- Carries a geared motor across the top end of an upright mast; the motor drives a lifting belt down the mast's rear face.
- Mast: slotted profile, rear face 30 wide with a middle slot 8.2 wide that takes M5 slot nuts. Datum: centre of the rear face at the top end. A stop block for the lift's rail sits over the same slot, from 24 below the top end down.
- Motor: 42 square, 102 long, 0.8 kg. It lies over the mast's end with its face flush with the rear face. Pilot 25, four M3 on a 36 circle.
- Belt middle 23 behind the rear face. Both runs together pull the shaft down with up to about 250 N.
- A pulley guard stands on the plate, held by one M3 screw 17 below the motor's axis, which enters at most 4.5.
- Dry workshop; 20 a year.

The motor is 21 mm from axis to side, so I put the axis 22 above the mast's end, which leaves 1 mm. The plate is a 48 mm square round the motor with a tail as wide as the mast. Two M5 screws hold the tail in the slot, 28 and 39 below the axis. The tail ends 45 below the axis, which leaves 1 mm to the stop block.

The belt pulls 20.5 mm behind the plate's middle: 250 x 20.5 = 5100 N mm. Across the upper M5 hole about 34 mm of 5 mm plate is left, so the stress is 36 MPa. Even if all of it crossed the pilot hole, where 22.7 mm is left, it would be 54 MPa. That is low for 6061-T6.

A flat plate needs only a laser. The 25.3 mm pilot hole centres the motor. One hole is tapped M3 for the guard, and 5 mm of plate gives its screw 4.5 mm of thread.

The model, in FreeCAD:

```python
"""Lift motor plate. The origin is on the motor's axis, in the plane of the mast's rear face and 22 above the mast's end; y points up, z away from the mast."""

import math
import FreeCAD as App
import Part
from FreeCAD import Vector

CELL = 30
HALF = CELL / 2
GEARBOX_PILOT, GEARBOX_CIRCLE = 25, 36
GEARBOX_HOLES = GEARBOX_CIRCLE / math.sqrt(2)
MOTOR_PLATE_W = 48
MOTOR_PLATE_T = 5
MOTOR_PLATE_SCREWS = (28, 39)
GUARD_SCREW = 17
CLEAR = {1.6: 1.8, 2.5: 2.9, 3: 3.4, 4: 4.5, 5: 5.5, 6: 6.6, 8: 9}
SIDES = (-1, 1)


def grid(along, across, x=0, y=0):
    """The four corners of a hole pattern."""
    return [(x + i * along / 2, y + j * across / 2) for i in SIDES for j in SIDES]


def symmetric(half):
    """An outline from its right half."""
    return half + [(-x, y) for x, y in reversed(half) if x]


def pad(corners, start, end):
    """Extrudes an outline from start to end."""
    points = [Vector(x, y, start) for x, y in corners]
    return Part.Face(Part.makePolygon(points + points[:1])).extrude(Vector(0, 0, end - start))


def holes(points, d, depth):
    """Cutters for holes of a diameter, up from z = 0."""
    return [Part.makeCylinder(d / 2, depth, Vector(x, y, 0)) for x, y in points]


pitch = GEARBOX_HOLES

edge, foot = MOTOR_PLATE_W / 2, -MOTOR_PLATE_SCREWS[1] - 6
plate = pad(symmetric([(HALF, foot), (HALF, HALF - 2 * edge), (edge, -edge), (edge, edge)]), 0, MOTOR_PLATE_T)
# the upright edges are the only ones centred at half the thickness
plate = plate.makeFillet(2, [e for e in plate.Edges if abs(e.CenterOfMass.z - MOTOR_PLATE_T / 2) < 1e-6])

cutters = holes([(0, 0)], GEARBOX_PILOT + 0.3, MOTOR_PLATE_T)
cutters += holes(grid(pitch, pitch), CLEAR[3], MOTOR_PLATE_T)
cutters += holes([(0, -y) for y in MOTOR_PLATE_SCREWS], CLEAR[5], MOTOR_PLATE_T)
cutters += holes([(0, -GUARD_SCREW)], 3, MOTOR_PLATE_T)  # for the pulley's guard

result = plate.cut(cutters)
Part.show(result)
```
